One of two plates that carry a retractable aircraft leg and its screw drive under a deck. Datum: the leg's pivot, x outward, z up; y = 0 is the drive's middle. Sizes in mm.

- Drive housing: its side face is y = 10, from x = -81 to -18, its underside z = 6.9, with a 2 mm chamfer between the two. It has M2.5 threads at x = -78, -41, -34 (z = 13) and 2.5 dowels at x = -72.1 and -28.8 (z = 12). The gearmotor's pocket is open below and must be closed.
- Pivot pin: 4 mm.
- Drive nut: a spigot with flats 5 apart travels from x = -9.4 to 14 at z = 12, and must not turn.
- Deck: underside z = 22, M3 holes at y = 19, x = -60, -12 and 5.
- Landing pushes the spigot up with 335 N and the pivot down with 280 N.
- 2,000 a year.

Pivot, nut and dowels all have to be true to each other, so they share one flat web. I laser-cut and bend it from 2.5 mm 5052-H32, which takes a bend of one thickness's radius, and finish the fitted holes by milling.

The slot for the spigot is 5.08 mm high. A flat of 3.3 mm bears on 2.5 mm of plate, so 335 N gives 41 MPa. The pivot hole sees 280 / (4 x 2.5) = 28 MPa.

The front dowel has a round hole and places the plate. The rear one has a slot of 3.5 x 2.54 mm, which only stops rotation, so scatter in the dowels' distance does no harm.

The upper edge bends outward into a flange for the deck's screws, with holes on both sides of the pivot, so landing loads do not pry at one end. The lower edge bends inward as a lip, 0.6 mm under the housing, and closes half of the motor's pocket. With the lip only 0.1 mm under it, the inside of this bend would cut 0.03 mm into the edge where the housing's chamfer meets its side face, at z = 8.9. At 0.6 mm the bend starts at z = 8.8, just below that edge, so that the web lies flat. The motor, which its shaft carries, still can't leave the pocket.

The part in build123d (millimetres):

```python
"""Side plate A. On the +y side: the top flange bolts to the deck on both sides of the pivot, and the lip shuts the motor in."""

import math
from build123d import *

def tan(degrees):
    return math.tan(math.radians(degrees))


M3_CLEAR = 3.4
M25_CLEAR = 2.9
LOWER_Z = 395
PIVOT_D = 4
LEG_Z = 373
LEG_SWING = 76
SCREW_Z = 12
NUT_UP_X, NUT_LOCK_X = -SCREW_Z * tan(LEG_SWING / 2), 14  # the leg is down at -NUT_UP_X; beyond it the nut only locks
SPIGOT_D = 6
SPIGOT_FLATS = 5
SLOT_PLAY = 0.08
SLOT_RUN_OUT = 0.8
SIDE_T, CARRIER_HALF, FLANGE_OUT = 2.5, 10, 24
RETRACT_TOP = LOWER_Z - LEG_Z
CARRIER_REAR = -81
GEARMOTOR_H = 10
POCKET_PLAY = 0.1
CARRIER_BOTTOM = SCREW_Z - GEARMOTOR_H / 2 - POCKET_PLAY
CARRIER_SCREW_AT = [(x, 13) for x in (-78, -41, -34)]
DOWEL_AT = [(x, SCREW_Z) for x in (-72.1, -28.8)]
DOWEL_D = 2.5
DOWEL_SLOT = (3.5, DOWEL_D + 0.04)  # the front dowel places a side plate; the rear one lies in this slot, and only keeps it from turning
SIDE_NOSE, SIDE_NOSE_Z, SIDE_HUB_R, LIP_FRONT, LIP_GAP, LIP_PLAY = 22, 5, 8, -25.5, 0.3, 0.6  # the play starts the lip's bend below the upper edge of the housing's chamfer
FLANGE_BOLT_X, FLANGE_SPACER_X, FLANGE_SCREW_Y, FLANGE_CORNER = (-60, -12), 5, 19, 5


def outline(points, plane=Plane.XY, corner=0, inset=0):
    anticlockwise = sum(a[0] * b[1] - a[1] * b[0] for a, b in zip(points, [*points[1:], points[0]])) > 0
    with BuildSketch(plane) as sketch:
        Polygon(*(points if anticlockwise else points[::-1]), align=None)
        if inset:
            offset(amount=-inset, kind=Kind.INTERSECTION)
        if corner:
            fillet(sketch.vertices(), corner)
    return sketch.sketch


def circles(d, places=((0, 0),), plane=Plane.XY):
    with BuildSketch(plane) as sketch:
        with Locations(*places):
            Circle(d / 2)
    return sketch.sketch


def rectangle(x0, x1, y0, y1):
    return [(x0, y0), (x1, y0), (x1, y1), (x0, y1)]


def level(z):
    return Plane.XY.offset(z)


FLANGE_SCREW_AT = [(x, FLANGE_SCREW_Y) for x in (*FLANGE_BOLT_X, FLANGE_SPACER_X)]


def side_web():
    """The flat middle of a side plate, between its two bends."""
    low, high = CARRIER_BOTTOM - LIP_PLAY + SIDE_T, RETRACT_TOP - 2 * SIDE_T
    hub = [(-SIDE_HUB_R, -SIDE_HUB_R / 2), (-SIDE_HUB_R / 2, -SIDE_HUB_R), (SIDE_HUB_R / 2, -SIDE_HUB_R)]
    return [(CARRIER_REAR, high), (CARRIER_REAR, low), (LIP_FRONT + SIDE_T, low), (LIP_FRONT + SIDE_T, SIDE_NOSE_Z), *hub, (SIDE_NOSE, SIDE_NOSE_Z), (SIDE_NOSE, high)]


def nut_slot():
    """The slot that guides a spigot by its flats, about the screw's axis."""
    reach, half = SPIGOT_D / 2 + SLOT_RUN_OUT, (SPIGOT_FLATS + SLOT_PLAY) / 2
    return outline(rectangle(NUT_UP_X - reach, NUT_LOCK_X + reach, -half, half), corner=1.6)


def angle_section(plane, t, corner, out, up, reach):
    """A bend of one thickness's radius, and the flange beyond it. corner: the bend's centre; the web lies on its -out side, the flange on its up side."""
    with BuildSketch(plane) as section:
        with Locations(corner):
            Circle(2 * t)
            Circle(t, mode=Mode.SUBTRACT)
        x, y = corner
        Polygon(*rectangle(x, x - out * 10, y, y + up * 10), align=None, mode=Mode.INTERSECT)
        Polygon(*rectangle(x, reach, y + up * t, y + up * 2 * t), align=None)
    return section.sketch


outer, ((_, high), (_, low), *_) = CARRIER_HALF + SIDE_T, side_web()
with BuildPart() as plate:
    extrude(outline(side_web(), Plane.XZ.offset(-CARRIER_HALF)), -SIDE_T)
    rear = Plane.YZ.offset(CARRIER_REAR)
    extrude(angle_section(rear, SIDE_T, (outer + SIDE_T, high), 1, 1, FLANGE_OUT), SIDE_NOSE - CARRIER_REAR)
    chamfer(plate.edges().filter_by(Axis.Z).group_by(Axis.Y)[-1].sort_by(Axis.X)[-1], FLANGE_CORNER)
    extrude(angle_section(rear, SIDE_T, (CARRIER_HALF - SIDE_T, low), -1, -1, LIP_GAP), LIP_FRONT - CARRIER_REAR)
    with BuildSketch(Plane.XZ):
        with Locations((0, SCREW_Z)):
            add(nut_slot())
        Circle(PIVOT_D / 2)
        with Locations(*CARRIER_SCREW_AT):
            Circle(M25_CLEAR / 2)
        with Locations(DOWEL_AT[0]):
            SlotOverall(*DOWEL_SLOT)
        with Locations(DOWEL_AT[1]):
            Circle(DOWEL_D / 2)
    extrude(amount=-outer - 1, mode=Mode.SUBTRACT)
    extrude(circles(M3_CLEAR, FLANGE_SCREW_AT, level(RETRACT_TOP)), -SIDE_T, mode=Mode.SUBTRACT)

result = plate.part
```
